Two of these guide a 2.35 kg battery pack as it slides into an aircraft's body from the front, and keep it in line afterwards. Heights are from the wing's chord plane and widths from the centreline. The pack is 95 mm wide at its widest, which lies 10.5 mm below the plane, and narrows above and below that. On each side a plywood longeron has its inner face 50 mm out; its lower edge lies 18 mm below the plane, and large windows in it begin 11 mm below. The rail has the 168.5 mm between two bulkheads to itself. It sees the pack's weight when the aircraft is tipped on its side, about 23 N, in dry conditions. 600 are needed a year.

The pack's side stands 47.5 mm out and the longeron 50, so 2.5 mm has to be filled without pinching the pack. A strip of 2 mm plywood leaves 0.5 mm on each side; 3 mm would foul.

The strip is 10 mm high, from 16 to 6 mm below the chord plane, so the pack's widest line runs along its middle. Its lower half is bonded to the longeron's solid edge under the windows, and more of it where the longeron is solid between them.

At 168.1 mm long it drops between the bulkheads with 0.2 mm at each end. The load is small and the shape a plain rectangle, so laser-cut plywood does, and it glues to the longeron like with like.

CAD program (FreeCAD, mm):

```python
"""Battery rail. Keeps the battery in line from the front frame to the cradle.

Drawn lying flat: x points forward in the aircraft, y up from the chord plane, and z runs through the thickness from one face.
"""

import FreeCAD as App
import Part
from FreeCAD import Vector

PLY = 3
CRADLE_X = 305.5
FRONT_FRAME_X = 477
RAIL_T, RAIL_Z = 2, (-16, -6)

x0, x1 = CRADLE_X + PLY + 0.2, FRONT_FRAME_X - 0.2
y0, y1 = RAIL_Z

result = Part.makeBox(x1 - x0, y1 - y0, RAIL_T, Vector(x0, y0, 0))
Part.show(result)
```
